- Keeps coolant and fine chips out of the running gap of a robot joint.
- Datum: the front face of the joint's gear flange, 147 mm across and square to the axis.
- The fixed housing surrounds that face with a plain bore of 148 mm, which ends 12 mm in front of it.
- The turning link shows a flat ring there, from 139 to 150 mm across, 12.5 mm in front of the datum.
- Screw heads on the flange reach out to 140.5 mm across and 5 mm forward. A turning hub of 138 mm begins 14 mm forward.
- Speed: 150°/s either way, with long rests. Drag should be low.
- The seal goes in by hand from the front, before the link, and is greased.
- Oil, coolant and chips.
- Quantity: 200 a year.

The gap is only 0.5 mm wide and opens radially, so the seal sits inside the housing and presses a lip forward on the link's flat face.

A sleeve 1.4 mm thick holds it. At 148.3 mm across it is drawn as a light press in the 148 mm bore, and it stands on the gear flange, which sets its depth. Its inside of 145.5 mm clears the screw heads.

The press alone is not enough. A moulded rubber ring of this size varies by about 0.5 mm either way, so a small one, at 147.8 mm, would sit 0.2 mm loose: coolant could pass behind it, and the link could drag it round. The sleeve is therefore bonded in: a thin film of flexible, oil-resistant adhesive sealant goes round its outside, with sleeve and bore free of grease, and cures before the joint runs. Only the lip is greased. The seal overlaps the gear flange and won't come out whole, so a new one is fitted whenever the gear has been out.

From a shelf 9 mm forward the lip leans outward, so coolant coming in through the gap pushes it onto the face. Free, its tip stands at 13 mm; the face lies at 12.5 mm and bends it by 0.5 mm. The lip is about 1 mm thick, so it presses lightly. At 150°/s it slides at only 2.62 x 0.073 = 0.19 m/s.

NBR withstands oil and coolant. The undercut behind the lip stretches off a simple compression mould.

The part in build123d (millimetres):

```python
"""Large joint seal. Bonded into the housing's bore with a thin film of flexible, oil-resistant adhesive sealant, down to the gear flange; its greased lip runs on the turning link's flat face, and is drawn free.

z points forward along the axis; the datum, the front face of the gear flange, lies at z = 11.
"""

from math import atan, degrees
from types import SimpleNamespace as Sizes
from build123d import *

BAND_T = 2
RUN_GAP = 0.5
LARGE = Sizes(
    name="Large", d=154, wall=4.5, branch_z=-57, skirt=23, seat=16, window=70, blend=4, rim=(-100, -139), cap_top=-154, cap_r=6,
    cap_screw=(4, 12), cap_circle=69, boss=12, pilot=138, hub_top=40, hub_floor=5.5, hub_rim=12, radial=(5, 16, 12), radial_z=33.5, band=16.5, pin=(5, 16),
    gear=32, flange=147, flange_t=11, flange_pcd=132, flange_screws=(5, 20, 12), flange_start=15, body=115, depth=32.5, out_z=25, out_d=97, out_pcd=72, out_screws=(5, 12, 12),
    bore=36, input=44, input_d=54, input_z=-41.5, cup=62, cup_floor=2.5, grub=4, input_pcd=45, dog=(4, 10, 4), lead=6, lead_angle=135,
    stator=85, stack=23, stack_z=-49.5, winding=5.5, gap_d=63, rotor=51, casing=91, casing_flange=4, casing_pcd=103, casing_screws=(4, 10, 6), back=(-80, -90),
    bearing=(45, 58, 7), brake=(91, 18, 68), brake_circle=39, brake_screw=(4, 20), tube=(32, 26), steady=(30, 37, 4), board=100, arch=21, wires=(4, 4), press=0.04,
    rated=178, peak=433, grams=Sizes(case=3060, output=900, input=400, stack=290, winding=170, rotor=190, brake=430, disc=50, bearing=40))
MEDIUM = Sizes(
    name="Medium", d=122, wall=4, branch_z=-42, skirt=20, seat=13, window=50, blend=2.5, rim=(-80, -107), cap_top=-138, cap_r=5,
    cap_screw=(3, 12), cap_circle=55, boss=8.5, pilot=108, hub_top=34, hub_floor=4.5, hub_rim=8, radial=(4, 12, 10), radial_z=28, band=13, pin=(4, 12),
    gear=25, flange=114, flange_t=9, flange_pcd=102, flange_screws=(4, 16, 12), flange_start=15, body=90, depth=27.5, out_z=21, out_d=76, out_pcd=57, out_screws=(4, 10, 12),
    bore=29, input=35, input_d=42, input_z=-36, cup=50, cup_floor=2, grub=4, input_pcd=35.5, dog=(3, 8, 3), lead=5, lead_angle=143,
    stator=70, stack=18, stack_z=-43, winding=5, gap_d=51, rotor=40, casing=76, casing_flange=3, casing_pcd=83, casing_screws=(3, 8, 6), back=(-68, -77),
    bearing=(35, 47, 7), brake=(76, 15, 55), brake_circle=32, brake_screw=(3, 16), tube=(22, 16), steady=(20, 27, 4), board=100, arch=21, wires=(2, 4), press=0.03,
    rated=87, peak=204, grams=Sizes(case=1560, output=470, input=210, stack=160, winding=100, rotor=105, brake=260, disc=30, bearing=30))
SMALL = Sizes(
    name="Small", d=90, wall=4, branch_z=-27, skirt=19, seat=10, window=30, blend=2, rim=(-61, -75), cap_top=-96, cap_r=4,
    cap_screw=(2.5, 8), cap_circle=39.5, boss=7.5, pilot=78, hub_top=31, hub_floor=3, hub_rim=7, radial=(3, 10, 8), radial_z=25, band=9, pin=(3, 10),
    gear=17, flange=82, flange_t=7, flange_pcd=74, flange_screws=(3, 12, 8), flange_start=0, body=66, depth=18.5, out_z=20, out_d=54, out_pcd=40, out_screws=(3, 8, 12),
    bore=19, input=24, input_d=32, input_z=-26.5, cup=38, cup_floor=1.5, grub=3, input_pcd=24.5, dog=(2.5, 8, 1.5), lead=2.5, lead_angle=22.5,
    stator=50, stack=14, stack_z=-29, winding=4, gap_d=36, rotor=28, casing=54, casing_flange=3, casing_pcd=60, casing_screws=(2.5, 8, 4), back=(-48, -53),
    bearing=(25, 32, 4), brake=(65, 10, 38), brake_circle=22.5, brake_screw=(2.5, 10), tube=(16, 13), steady=(15, 21, 4), board=72, arch=9, wires=(2, 2), press=0.025,
    rated=31, peak=70, grams=Sizes(case=600, output=200, input=90, stack=65, winding=40, rotor=42, brake=150, disc=12, bearing=8))
WAVE_T = 1
SEAL = Sizes(wall=1.4, shelf=5, lip=3.5, tip=1.2, grip=0.15, preload=0.5)  # lip seal in each running gap
RING_T = 4
RING_GAP = 1.3
SHIM_T = 0.5
BOARD_T = 1.6
POSTS = (6, 9)
for s in (LARGE, MEDIUM, SMALL):
    s.neck = s.d - 2 * BAND_T  # outside of a branch or socket
    s.socket = s.hub_top - s.skirt - RUN_GAP  # depth of a socket
    s.screw_in = s.hub_top - s.radial_z  # radial screws, from the socket's shoulder
    s.slant = degrees(atan((s.rim[0] - s.rim[1]) / s.d))
    s.boss_z = s.rim[0] + 2
    s.bearing_z = s.back[1] + WAVE_T  # rear face of the rotor bearing
    s.brake_z = s.back[1] - s.brake[1]
    s.brake_seat, s.ring_seat, s.tube_seat = s.bearing[0] - 1, s.bearing[0] - 2, s.tube[0] - 1
    s.shaft_bore, s.lead_hole = s.steady[1] - 2, max(s.lead + 1, 4.5)
    s.dog_hole = (s.dog[0] + 0.1, s.dog[2] + 0.3)
    s.encoder_z = s.brake_z - POSTS[0]  # front faces of the two boards
    s.driver_z = s.encoder_z - BOARD_T - POSTS[1]
    s.ring_z = (s.encoder_z + RING_GAP, s.encoder_z - BOARD_T - RING_GAP - RING_T)  # rear faces of the motor's and the output's ring
    s.shim_z = s.ring_z[0] + RING_T + SHIM_T  # the shaft's shoulder


def bevelled(corners):
    """The points of an outline; a third number chamfers that corner."""
    points = []
    for k, (a, b, *edge) in enumerate(corners):
        for other in (corners[k - 1], corners[(k + 1) % len(corners)]) if edge else ():
            way = Vector(other[0] - a, other[1] - b).normalized() * edge[0]
            points.append((a + way.X, b + way.Y))
        points += [] if edge else [(a, b)]
    return points


def section(corners, plane=Plane.XZ):
    with BuildSketch(plane) as sketch:
        Polygon(*bevelled(corners), align=None)
    return sketch.sketch


def seal_shelf_z(s):
    return s.skirt + RUN_GAP - SEAL.lip


s = LARGE

bore, shelf, top = s.flange / 2 + 0.5, seal_shelf_z(s), s.skirt + RUN_GAP + SEAL.preload
r, root, tip = bore + SEAL.grip, bore - SEAL.shelf, bore - 0.6
with BuildPart() as seal:
    revolve(section([(r - SEAL.wall, s.flange_t), (r, s.flange_t, 0.3), (r, shelf), (root + SEAL.wall, shelf), (tip, top), (tip - SEAL.tip, top), (root, shelf),
                     (root, shelf - SEAL.wall), (r - SEAL.wall, shelf - SEAL.wall, 0.5)]), Axis.Z)

result = seal.part
```
